- Gives a 60,000 rpm motor shaft its rear balancing plane, and carries the magnet that the position sensors read.
- Datum: rear end of the rotor magnets; distances run rearward.
- Steel shaft: 16.05 mm across up to 9 mm, 15 mm beyond.
- Sensor magnet: a bonded ring, 19.97 outside, 15.5 inside, 4 mm long, 3 g. It may be too weak to bear its own spin load. Its rear face belongs at 13 mm.
- Sensor board: front face at 14 mm.
- The finished rotor is slid through 25 mm bearing bores. The motor's stator, 23 mm in the bore, is then slid over it from the rear.
- Warm, dry air; the ring may not loosen.
- Yearly quantity 300.

The sensor magnet could burst by itself, so the ring ends in a cup that holds it from outside. At top speed the magnet puts about 170 N of hoop force into the cup's wall, 1 mm thick and 4 mm long: 42 MPa, plus 12 MPa from the wall's own spin. Aluminium 6061-T6 yields near 270 MPa, and it doesn't short the magnet's field as steel would.

The outside is 22 mm, which passes the bearing bores with 1.5 mm to spare all round, and the stator's bore with 0.5 mm. The first 9 mm is solid down to the shaft, 3 mm thick, and gives the balancing drill its metal.

The 16 mm bore is H7 on a 16.05 mm seat, at least 0.03 mm tight, since aluminium grows more than steel when warm. The ring is 13 mm long, which sets the magnet flush and 1 mm from the board. It is turned from bar.

The model, in build123d:

```python
"""Balance ring."""

from typing import NamedTuple
from build123d import *

EDGE = 0.3
ROTOR_D = 22
ROTOR_SEAT_D = 16
BALANCE_L = 9
SENSOR_MAGNET_D = 20
SENSOR_MAGNET_L = 4


class Outline(NamedTuple):
    """A turned face: where it starts, then (diameter, end) for each step. Two diameters make a taper, 0 closes a bore."""

    start: float
    steps: list
    inside: bool = False
    edge: float = EDGE

    def corners(self):
        """(diameter, station) from start to end, with a chamfer on every outer corner."""
        way = -1 if self.inside else 1
        sizes = [d if isinstance(d, tuple) else (d, d) for d, _ in self.steps]
        stations = [self.start, *(end for _, end in self.steps)]
        points = []
        for i, (first, last) in enumerate(sizes):
            rise = way * (first - sizes[i - 1][1]) / 2 if i else self.edge
            fall = way * (last - sizes[i + 1][0]) / 2 if i + 1 < len(sizes) else self.edge
            rise, fall = (min(step, self.edge) if step > 0.1 and first else 0 for step in (rise, fall))
            y0, y1 = stations[i], stations[i + 1]
            for d, y in ((first - 2 * way * rise, y0), (first, y0 + rise), (last, y1 - fall), (last - 2 * way * fall, y1)):
                if (point := (round(d, 3), round(y, 3))) not in points[-1:]:
                    points.append(point)
        return points


BALANCE_H = BALANCE_L + SENSOR_MAGNET_L
BALANCE_OUTSIDE, BALANCE_BORE = Outline(0, [(ROTOR_D, BALANCE_H)]), Outline(0, [(ROTOR_SEAT_D, BALANCE_L), (SENSOR_MAGNET_D, BALANCE_H)], True)


def half_section(outline, plane=Plane.XY):
    points = [(d / 2, y) for d, y in outline.corners() if d]
    with BuildSketch(plane) as section:
        Polygon((0, points[0][1]), *points, (0, points[-1][1]), align=None)
    return section.sketch


outside = BALANCE_OUTSIDE
bore = BALANCE_BORE

with BuildPart() as part:
    revolve(half_section(outside), Axis.Y)
    revolve(half_section(bore), Axis.Y, mode=Mode.SUBTRACT)

result = part.part
```
